Each rotor motor of our drone has two 6004 ball bearings (20 x 42 x 12 mm) in a common 42 mm bore. I need the ring that keeps their outer rings apart. The same ring is used again below the lower bearing, to stop the pair from dropping out. With four motors that is 16,000 a year.

The gap between the outer rings is 10 mm, the same as between the inner rings, where another spacer of 25 mm outside diameter turns with the shaft. Below the lower bearing the shaft's head, also 25 mm across, turns inside your ring, and there are 10.2 mm between the bearing and the face underneath.

Up to 500 N of rotor thrust may pass through the ring along its axis. It must touch nothing that turns.

What matters is that the two end faces are parallel and exactly 10 mm apart, because they set how the bearings share the load. Turning gives that directly. I start from 6061-T6 tube, so little metal is cut away.

The outside is 41.8 mm, 0.2 mm less than the bore, so the ring drops in by hand. The bore is 37 mm. That leaves 6 mm all round the turning spacer and the shaft's head, and keeps the ring on the bearing's outer race.

The wall is then 2.4 mm and the end face 297 mm², so 500 N presses it with only 1.7 MPa. In the lower place the 10 mm length leaves 0.2 mm of play, so the mounting screws cannot squeeze the bearings. The ring is left bare, as a coating would only add to the length.

The model, in build123d:

```python
"""Outer spacer."""

from functools import cache
from build123d import *

BEARING = (20, 42, 12)
SPACER = 10
OUTER_SPACER = (37, BEARING[1] - 0.2)


def oblong(x0, x1, y0, y1):
    return [(x0, y0), (x1, y0), (x1, y1), (x0, y1)]


def turned(profile, on=Plane.XY):
    """The outline (radius, height) revolved."""
    return on * Solid.revolve(Face(Wire.make_polygon([(r, 0, z) for r, z in profile])), 360, Axis.Z)


def ring(bore, outside, z0, z1, on=Plane.XY):
    return turned(oblong(bore / 2, outside / 2, z0, z1), on)


@cache
def make_bearing_spacer(bore, outside):
    with BuildPart() as spacer:
        add(ring(bore, outside, 0, SPACER))
    return spacer.part


result = make_bearing_spacer(*OUTER_SPACER)
```
